Needed: the roof and sides of a small drone's battery bay, which also carry its control board; 200,000 a year. Measure from the seated battery's mid-plane, front face and underside. The battery, 22.4 mm wide and 12.3 mm high, slides in from behind; its 9 mm wide latch rises 3.4 mm above it from 36 mm back. Hull walls stand 25.2 mm apart, with 1 mm ribs 9.5 and 28.5 mm back that offer seats 3.2 mm up. Just ahead of the battery, 6.2 mm up, sits a 7.4 x 3.8 mm plug with flanges 1.3 mm apart; it must withstand plugging. The board's underside is 14.3 mm up, with 1.6 mm holes at 3.8 mm each side, 2.9 mm ahead, and 1.2 mm holes at 3.5 mm each side, 29.5 mm back. Pairs of 0.6 mm leads rise beside the bay, 51 mm back, where the hull's walls stand further apart: 26 mm at the battery's underside and 25.5 mm at the bay's roof. The hull's top holds the part down: it presses on the roof 8.5 mm each side, 47.5 mm back, and on the board. The bay's sides in turn keep down the ears of a spring, which reach 12.3 mm each side, 31.5 to 34.5 mm back, with their tops 0.2 mm below the battery's underside.

Battery and hull leave 1.4 mm a side, so the walls are 1 mm, with about 0.2 mm of play to the battery. The part is moulded in ABS and drawn vertically. Notches in the walls' lower edges, 1.1 mm wide at the top, sit on the hull's ribs and fix the deck fore and aft.

The 1 mm roof is open over 11 mm from 34.5 mm back, so the latch can pass. In front hangs a 1.2 mm bulkhead with a slot open at the bottom. The plug slides up it, and its flanges take the force in both directions. Glue keeps it from dropping out again. Two ribs beside the plug stop the battery, so a hard shove doesn't end in the contacts.

The board rests on two 3 mm bosses with 1.1 mm pilots for 1.4 mm screws, a cross rib, and two seats with 1.1 mm pegs. Grooves outside the walls, 1.3 mm wide and 0.35 mm deep, make room for the leads: from groove to hull it is 0.8 mm at the bottom and 0.7 mm at the top.

The part in build123d (millimetres):

```python
"""Deck. Roof and walls of the battery bay. It carries the flight board and the battery plug.
Drawn about the drone's origin, with y pointing back and z up: the seated battery's mid-plane is x = 0, its front face y = -14.5 and its underside z = 17.8."""

import math
from build123d import *

WALL, THIN, THICK = 1.0, 1.0, 1.2  # the hull's ribs; this part's walls, roof and cross rib; its bulkhead
DRAFT = 1.0
RIB_DRAFT = 0.6
FIT, PLAY, LEAD_IN = 0.05, 0.2, 0.3  # gap at a seam, gap at a moving face, chamfer
FAR = 60  # reach of a cut that runs right through
BOARD_SCREW_L = 4
PILOT_D = 1.1
BOSS_D = 3.2
KEY_Y, KEY_Z = (-5, 14), 21  # ribs that carry and locate the deck
PACK_Y = -14.5
LATCH_W = 9
PLUG_Z = 24
PLUG = (7.4, 2.3, 3.8)
PLUG_FLANGE = 0.6
DECK_HALF, DECK_Y, DECK_Z = 12.55, (-11.1, 38.6), (17.7, 31.4)
DECK_NECK, DECK_NOSE_Y, DECK_WALL_Z = 8.4, -19, 20.5
RISER_Y, RISER_GROOVE = 36.5, (1.3, 0.35)  # the rear motors' leads rise in a groove outside the bay's wall
LATCH_GAP = (LATCH_W / 2 + 1, 20)
BOARD_T = 0.8
FLIGHT_Z = 32.1
FLIGHT_SCREW, FLIGHT_PIN, FLIGHT_PIN_D, FLIGHT_RIB_Y = (3.8, -17.4), (3.5, 15), 1.2, 2


def tan(degrees):
    return math.tan(math.radians(degrees))


def polar(r, degrees):
    return r * math.cos(math.radians(degrees)), r * math.sin(math.radians(degrees))


def both(half):
    """A symmetric outline from its +x half."""
    return [*half, *[(-x, y) for x, y in reversed(half)]]


def pair(solid):
    """A feature on the +x side, and its twin."""
    return [solid, solid.mirror(Plane.YZ)]


def span(x0, x1, y0, y1):
    return [(x0, y0), (x1, y0), (x1, y1), (x0, y1)]


def shrunk(points, by):
    """The outline moved inward, with sharp corners."""
    corners = [Vector(*p) for p in points]
    turn = math.copysign(1, sum(a.cross(b).Z for a, b in zip(corners, corners[1:] + corners[:1])))
    normals = [Vector(0, 0, turn).cross(b - a).normalized() for a, b in zip(corners, corners[1:] + corners[:1])]
    return [tuple(p + (m + n) * (by / (1 + m.dot(n))))[:2] for p, m, n in zip(corners, normals[-1:] + normals, normals)]


def block(points, z0, z1, draft=0, inset=0, at=None):
    """An outline drawn from z0 to z1, narrowing toward z1 by the draft. It has its true size at height at."""
    slope = math.copysign(tan(draft), (z1 - z0) * draft)
    rings = [[(x, y, z) for x, y in shrunk(points, inset + slope * (z - (z0 if at is None else at)))] for z in (z0, z1)]
    sides = [[rings[0][k - 1], rings[0][k], rings[1][k], rings[1][k - 1]] for k in range(len(points))]
    return Solid(Shell([Face(Wire.make_polygon(ring)) for ring in rings + sides])).fix()


def section(points, plane, start, end):
    """An outline on a plane, extruded from start to end along that plane's normal."""
    with BuildPart() as bar:
        with BuildSketch(plane.offset(start)):
            Polygon(*points, align=None)
        extrude(amount=end - start, dir=plane.z_dir)
    return bar.part


def along_x(points, x0=-FAR, x1=FAR):
    return section(points, Plane.YZ, x0, x1)


def along_y(points, y0=-FAR, y1=FAR):
    return section(points, Plane.XZ, -y1, -y0)


def turned(profile, x=0, y=0, arc=360, facing=0):
    """An (r, z) outline revolved about an upright axis."""
    with BuildPart() as ring:
        with BuildSketch(Plane(origin=(x, y, 0), x_dir=polar(1, facing - arc / 2), z_dir=polar(1, facing - arc / 2 - 90))):
            Polygon(*profile, align=None)
        revolve(axis=Axis((x, y, 0), (0, 0, 1)), revolution_arc=arc)
    return ring.part


def pin(at, d, z0, z1, draft=0, tip=0, mouth=0):
    """A round pin or core pin from z0 to z1. tip: chamfer on its end; mouth: flare at its root."""
    way, r = math.copysign(1, z1 - z0), d / 2
    end = r - abs(z1 - z0) * tan(draft)
    root = [(r + mouth, z0), (r, z0 + way * mouth)] if mouth else [(r, z0)]
    nose = [(end, z1 - way * tip), (end - tip, z1)] if tip else [(end, z1)]
    return turned([(0, z0), *root, *nose, (0, z1)], *at)


BULKHEAD = (PACK_Y - PLUG_FLANGE - THICK, PACK_Y - PLUG_FLANGE)


def plug_slot():
    """The battery plug slides up this, with a flange on each side of the bulkhead."""
    half = PLUG[0] / 2 + FIT
    return along_y(both([(half + LEAD_IN, DECK_WALL_Z - FIT), (half + 0.1, DECK_WALL_Z + 0.6), (half, PLUG_Z + PLUG[2] / 2)]), -FAR, BULKHEAD[1] + PLAY)


def under_deck():
    """What is left open under the deck's walls, with notches for the keys."""
    low = DECK_Z[0]
    notches = [p for y in KEY_Y for p in ((y - 0.9, low), (y - WALL / 2 - FIT, KEY_Z), (y + WALL / 2 + FIT, KEY_Z), (y + 0.9, low))]
    return along_x([(-FAR, low), *notches, (FAR, low), (FAR, 0), (-FAR, 0)])


rim, top = DECK_Z
roof, (width, depth) = top - THIN, RISER_GROOVE
with BuildPart() as deck:
    add(block(span(-DECK_HALF, DECK_HALF, *DECK_Y), rim, top, RIB_DRAFT))
    add(block(span(-DECK_HALF + THIN, DECK_HALF - THIN, -FAR, FAR), rim, roof, RIB_DRAFT), mode=Mode.SUBTRACT)
    add(under_deck(), mode=Mode.SUBTRACT)
    add(pair(block(span(DECK_HALF - depth, FAR, RISER_Y - width / 2, RISER_Y + width / 2), rim - 1, top + 1, -RIB_DRAFT, at=rim)), mode=Mode.SUBTRACT)
    add(block(span(-LATCH_GAP[0], LATCH_GAP[0], LATCH_GAP[1], FAR), roof, top), mode=Mode.SUBTRACT)
    # neck, bulkhead and screw bosses
    x, y = FLIGHT_SCREW
    add(block(both([(x + BOSS_D / 2, DECK_NOSE_Y), (x + BOSS_D / 2, BULKHEAD[0]), (DECK_NECK, BULKHEAD[0]), (DECK_NECK, DECK_Y[0] + 1)]), roof, top))
    add(block(span(-DECK_NECK + 0.2, DECK_NECK - 0.2, *BULKHEAD), roof, DECK_WALL_Z, RIB_DRAFT, at=PLUG_Z))
    add(pair(block(span(DECK_NECK - 1.3, DECK_NECK - 0.4, BULKHEAD[1] - PLAY, PACK_Y), roof, DECK_WALL_Z + 1, RIB_DRAFT, at=roof)))  # the battery stops on these
    add(plug_slot(), mode=Mode.SUBTRACT)
    add(pair(pin(FLIGHT_SCREW, BOSS_D - 0.2, roof, FLIGHT_Z + BOARD_T - BOARD_SCREW_L - 0.5, DRAFT)))
    add(pair(pin(FLIGHT_SCREW, BOSS_D - 0.2, top, FLIGHT_Z, DRAFT)))
    add(pair(pin(FLIGHT_SCREW, PILOT_D, FLIGHT_Z, roof - 3, mouth=0.2)), mode=Mode.SUBTRACT)
    # seats of the flight board
    add(block(span(-5, 5, FLIGHT_RIB_Y - THIN / 2, FLIGHT_RIB_Y + THIN / 2), top, FLIGHT_Z))
    add(pair(pin(FLIGHT_PIN, 2.2, top, FLIGHT_Z)))
    add(pair(pin(FLIGHT_PIN, FLIGHT_PIN_D - 0.1, FLIGHT_Z, FLIGHT_Z + BOARD_T + 0.2, tip=0.2)))

result = deck.part
```
